400 thumb tips a year, please, for robot hands that pick up leaflets and small goods.

The origin is the tip's joint, with y along its 3 mm pin and the tip pointing to −z. The thumb's first link ends round the joint in a radius of 9 mm, 20 mm wide. It has a slot in its middle from y = −4.2 to 4.2. A flat steel link, 1.5 mm thick, shares that slot at y 2.3 to 3.8 and curls the tip. It pushes on a 2 mm pin at x = 4.4, z = 3.3, which must be fixed in the tip and reach y = 4.

Expect 20 N on the pad, about 15 mm from the joint. The tip should end no more than 22 mm from the joint.

The slot has to hold both a tongue and the steel link. I therefore set the tongue off centre, from y = −4 to 2, and the link runs beside it with 0.3 mm between. The 3 mm joint pin turns in a 3.2 mm hole.

The pad loads the link with 20 × 15 / 5.5 = 55 N. Its 2 mm pin is bonded into the full 6 mm of the tongue. The link pushes 4 mm to one side of the tongue's middle, so the nylon at the edge sees 55 / (2 × 6) × (1 + 6 × 4 / 6) = 23 MPa. The hole is printed small and reamed in a jig, because its place sets how far the tip curls. About 1 mm of nylon is left between it and the tongue's rim, the thinnest spot.

Beyond the joint the body starts at 9.9 mm, 0.9 mm clear of the first link's round end. There it is as wide as that link, then it rounds off to a blunt end at 20 mm. The rounded body and offset tongue come out of the powder in one piece of PA12, without a mould.

CAD program (FreeCAD, mm):

```python
"""Thumb tip phalanx."""

import math
import FreeCAD as App
import Part
from FreeCAD import Vector

FAR = 600  # a cut that runs right through
FINGER_HALF = 7.5
THUMB_SECOND, THUMB_HALF, THUMB_WIDTH, THUMB_TIP_CURL = 20, 9, 20, 22
LINK_PIN_HOLE = 2.07
LUG_SIDES = (-4, 2)
LINK_EYE = (5.3, 1.4)
Y = Vector(0, 1, 0)


def polar(radius, angle):
    return radius * math.cos(math.radians(angle)), radius * math.sin(math.radians(angle))


def lever(a, a_diameter, b, b_diameter, y):
    """Two eyes and the tangents between them."""
    way = math.degrees(math.atan2(b[1] - a[1], b[0] - a[0]))
    spread = math.degrees(math.acos((a_diameter - b_diameter) / 2 / math.dist(a, b)))

    def on_eye(centre, diameter, angle):
        u, v = polar(diameter / 2, way + angle)
        return Vector(centre[0] + u, y, centre[1] + v)

    on_a = [on_eye(a, a_diameter, t) for t in (-spread, 180, spread)]
    on_b = [on_eye(b, b_diameter, t) for t in (-spread, 0, spread)]
    return Part.Face(Part.Wire([
        Part.Arc(*on_a).toShape(),
        Part.LineSegment(on_a[2], on_b[2]).toShape(),
        Part.Arc(*reversed(on_b)).toShape(),
        Part.LineSegment(on_b[0], on_a[0]).toShape(),
    ]))


def spline(points, start_tangent, end_tangent):
    """A cubic spline through points at even parameters, with the given end derivatives."""
    last = len(points) - 1
    poles = [points[0], points[0] + start_tangent * (1 / 3), *points[1:-1], points[-1] - end_tangent * (1 / 3), points[-1]]
    for _ in range(50):
        for i in range(1, last):
            before = 1 / 4 if i == 1 else 1 / 6
            after = 1 / 4 if i == last - 1 else 1 / 6
            poles[i + 1] = (points[i] - poles[i] * before - poles[i + 2] * after) * (1 / (1 - before - after))
    curve = Part.BSplineCurve()
    curve.buildFromPolesMultsKnots(poles, [4] + [1] * (last - 1) + [4], [float(k) for k in range(last + 1)], False, 3)
    return curve.toShape()


def section(z, x0, x1, y0, y1, power):
    """The outline across Z at z. power: 2 is an ellipse, 3 full, 6 nearly square."""
    edges = []
    for high in (y1, y0):
        points = []
        for k in range(13):
            c, s = (round(v, 12) for v in polar(1, k * 15))
            reach = (abs(c) ** power + s**power) ** (-1 / power)
            points.append(Vector((x0 + x1) / 2 + (x1 - x0) / 2 * reach * c, high * reach * s, z))
        tangent = Vector(0, high * math.pi / 12, 0)
        edges.append(spline(points, tangent, tangent * -1))
    return Part.Wire(edges)


def even(rows, count=22):
    """Rows at even steps, on curves that pass through the given ones and never overshoot them."""
    steps = [math.hypot(b[0] - a[0], 2 * max(abs(v - u) for u, v in zip(a[1:5], b[1:5]))) for a, b in zip(rows, rows[1:])]
    rates = [[(v - u) / h for u, v in zip(a, b)] for a, b, h in zip(rows, rows[1:], steps)]
    slopes = [rates[0], *([2 * p * q / (p + q) if p * q > 0 else 0 for p, q in zip(a, b)] for a, b in zip(rates, rates[1:])), rates[-1]]
    out = []
    for i in range(count):
        s, k = i * sum(steps) / (count - 1), 0
        while k < len(steps) - 1 and s > steps[k]:
            s, k = s - steps[k], k + 1
        t, h = s / steps[k], steps[k]
        out.append([(1 + 2 * t) * (1 - t) ** 2 * a + t * (1 - t) ** 2 * h * p + t * t * (3 - 2 * t) * b + t * t * (t - 1) * h * q
                    for a, b, p, q in zip(rows[k], rows[k + 1], slopes[k], slopes[k + 1])])
    return out


def skin(rows):
    """A smooth solid through rows (along, from, to, from, to, fullness)."""
    return Part.makeLoft([section(*row) for row in even(rows)], True, False, False, 8)


def centred(*rows):
    """Rows of a symmetric body from (along, half width, ...)."""
    return tuple((r[0], -r[1], *r[1:]) for r in rows)


start, half, wide = -THUMB_HALF - 0.9, THUMB_HALF - 0.5, THUMB_WIDTH / 2
phalanx = skin(centred(
    (-THUMB_SECOND, 1.5, -2, 2, 2),
    (2 - THUMB_SECOND, half - 3, 3.5 - wide, wide - 3.5, 2.2),
    (8 - THUMB_SECOND, half - 1.2, 1.4 - wide, wide - 1.4, 2.5),
    (start, half, -wide, wide, 3),
))
lug = lever((0, 0), 2 * FINGER_HALF, (0, start - 2), 10, LUG_SIDES[0]).extrude(Y * (LUG_SIDES[1] - LUG_SIDES[0]))
phalanx = phalanx.fuse(lug).removeSplitter()
phalanx = phalanx.cut(Part.makeCylinder(3.2 / 2, 2 * FAR, Vector(0, -FAR, 0), Y))
link_hole = Part.makeCylinder(LINK_PIN_HOLE / 2, 6, Vector(LINK_EYE[0], LUG_SIDES[1] - 6, LINK_EYE[1]), Y)
link_hole.rotate(Vector(0, 0, 0), Y, -THUMB_TIP_CURL)
phalanx = phalanx.cut(link_hole)

result = phalanx
Part.show(result)
```
